At assembly, fitters set the gap between a vacuum booster's two rotors with feelers, then lock it. This gear has to allow that: whatever angle its hub has on the rotor, the teeth must mesh with the lobes correctly timed. We need 200 a year.

All distances are from the bearing face outward. The hub has a flange 110 mm across from 17 to 31 mm, then a 71.99 mm pilot, and five M8 threads on a 91 mm circle in the flange.

The mating gear is on 168 mm centres: 54 teeth, module 3, 20° normal pressure angle, 15.36° right-hand helix, teeth from 17 to 41 mm. Its splash disc turns at 45 mm and comes within 62 mm of our axis. Total backlash is 0.1 mm, half from each gear. Fixed screw heads below the teeth reach out to 14.3 mm.

It carries 36 N·m at 2,930 rpm in splashed oil.

The gear is a loose rim that turns on the hub's pilot until five M8 screws clamp it. Its holes are 11 mm, so the screws have 1.5 mm of play each way. At 45.5 mm radius that is 1.9°.

Five screw places do not divide into 54 teeth: moving the rim on by one place shifts the teeth by a fifth of a pitch, 1.33°. One place is therefore always within reach.

Friction carries the torque. Each screw's share is 36,000 / (5 x 45.5) = 158 N, which needs 1.6 kN of clamping at a friction of 0.1. That is little for M8.

The left-hand teeth match the partner's 24 mm width. To line up with them, the rim reaches back over the hub flange with a 112 mm recess, and a 10 mm web bears on the flange. The screw heads stay 10 mm clear of the edge of the partner's splash disc.

The material is 42CrMo4: turned, drilled, ground in the pilot bore, hobbed, and nitrided last to limit distortion.

CAD program (build123d, mm):

```python
"""Driven gear."""

from math import acos, cos, degrees, pi, radians, sin, sqrt, tan
from build123d import *

CENTRES = 168
HALF_C = CENTRES / 2
HUB_D = 110
HUB_NECK = 17
HUB_FACE = 31
GEAR_FACE = 45
HUB_CIRCLE = 91
PILOT_D, RIM_RECESS_D, RIM_HOLE = 72, HUB_D + 2, 11
MODULE, TEETH, PRESSURE_ANGLE, BACKLASH = 3, 54, 20, 0.05  # ISO 1328 grade 6; the backlash comes off each gear
HELIX = degrees(acos(MODULE * TEETH / CENTRES))
TEETH_END = GEAR_FACE - 4
CUT = Mode.SUBTRACT


def polar(r, angle, about=(0, 0)):
    return about[0] + r * cos(radians(angle)), about[1] + r * sin(radians(angle))


def circle_of(d, count, start=0):
    return [polar(d / 2, start + k * 360 / count) for k in range(count)]


HUB_SCREWS = circle_of(HUB_CIRCLE, 5, 36)


def turned(profile):
    """A solid of revolution about z, from (diameter, z) corners."""
    with BuildPart(mode=Mode.PRIVATE) as p:
        with BuildSketch(Plane.XZ):
            Polygon(*[(d / 2, z) for d, z in profile], align=None)
        revolve(axis=Axis.Z)
    return p.part


def toothed_disc(hand):
    """The helical teeth of a timing gear; hand is 1 for right, -1 for left."""
    face = TEETH_END - HUB_NECK
    base = HALF_C / sqrt(1 + (tan(radians(PRESSURE_ANGLE)) / cos(radians(HELIX))) ** 2)
    radii = [HALF_C + k * MODULE for k in (-1.25, 0, 1)]
    involute = lambda r: tan(acos(base / r)) - acos(base / r)
    half = [degrees(pi / 2 / TEETH - BACKLASH / CENTRES + involute(HALF_C) - involute(r)) for r in radii]
    flanks = [[polar(r, 360 * k / TEETH + side * a) for r, a in zip(radii, half)][::-side] for k in range(TEETH) for side in (-1, 1)]
    with BuildSketch(Plane.XY.offset(HUB_NECK), mode=Mode.PRIVATE) as teeth:
        with BuildLine():
            for flank, following in zip(flanks, flanks[1:] + flanks[:1]):
                ThreePointArc(*flank)
                Line(flank[-1], following[0])
        make_face()
    twist = hand * degrees(face * tan(radians(HELIX)) / HALF_C)
    return Solid.extrude_linear_with_rotation(teeth.sketch.face(), (0, 0, HUB_NECK), (0, 0, face), twist)


RIM_INSIDE = [(RIM_RECESS_D, HUB_NECK), (RIM_RECESS_D, HUB_FACE), (PILOT_D + 2, HUB_FACE), (PILOT_D, HUB_FACE + 1),
              (PILOT_D, TEETH_END - 0.5), (PILOT_D + 1, TEETH_END)]

with BuildPart() as p:
    add(toothed_disc(-1))
    add(turned([(0, HUB_NECK), *RIM_INSIDE, (0, TEETH_END)]), mode=CUT)
    with Locations(*HUB_SCREWS):
        Hole(RIM_HOLE / 2)

result = p.part
```
